Water and leaves enter a pool robot's debris canister through a slot in its floor. When the pump stops, the debris must not fall out again. I need the non-return flap, 30,000 a year.

Measured back from the robot's front axle:

- The slot runs from x = 14.3 to 34.2. It is 211.4 long across the robot and has round ends.
- Ahead of it the canister has a clamping groove from x = 5.5 to 10.5. Thirteen pairs of small ribs, spread over 192 mm, close there to 0.8.
- The canister is 225 wide inside and free behind the slot to x = 60.

About 14 m³/h passes, near 0.95 m/s in the slot, and must swing the flap well open. The water is chlorinated and carries sand and twigs.

A sheet of rubber can be flap, hinge and seal at once, so there is no pin for sand to jam. I cut it from 1 mm EPDM sheet on a steel-rule die.

The groove's ribs close to 0.8 mm, so a 1 mm sheet is squeezed by 0.2 mm and stays put without glue.

The flap is 36.5 × 216 mm. From the groove it reaches to x = 42 and laps the slot's back edge by 8 mm. At the ends it laps by 2.3 mm, and more at the corners, since the slot's ends are round.

It has to bend easily. With rubber of about 4 MPa, half a newton spread over the free 31.5 mm lifts the edge by more than 15 mm. The stream's pressure, 0.5 × 1,000 × 0.95² = 450 Pa on 41 cm², gives up to 1.8 N, so the flap swings well clear. When the pump stops, it springs flat again. The corners have a 3 mm radius.

The part in FreeCAD (millimetres):

```python
"""Intake flap. Its x runs back from its own front edge, which lies 5.5 behind the front axle; FLAP_X counts from the axle."""

import FreeCAD as App
import Part
from FreeCAD import Vector

THROAT_HALF_WIDTH = 108
FLAP_THICKNESS, FLAP_X = 1, (5.5, 10.5, 42)  # front, hinge, back
CORNER_RADIUS = 3

flap = Part.makeBox(
    FLAP_X[2] - FLAP_X[0],
    2 * THROAT_HALF_WIDTH,
    FLAP_THICKNESS,
    Vector(0, -THROAT_HALF_WIDTH, 0),
)
corners = [
    e for e in flap.Edges
    if abs(e.Vertexes[0].Point.z - e.Vertexes[-1].Point.z) > FLAP_THICKNESS / 2
]
flap = flap.makeFillet(CORNER_RADIUS, corners)

result = flap
Part.show(result)
```
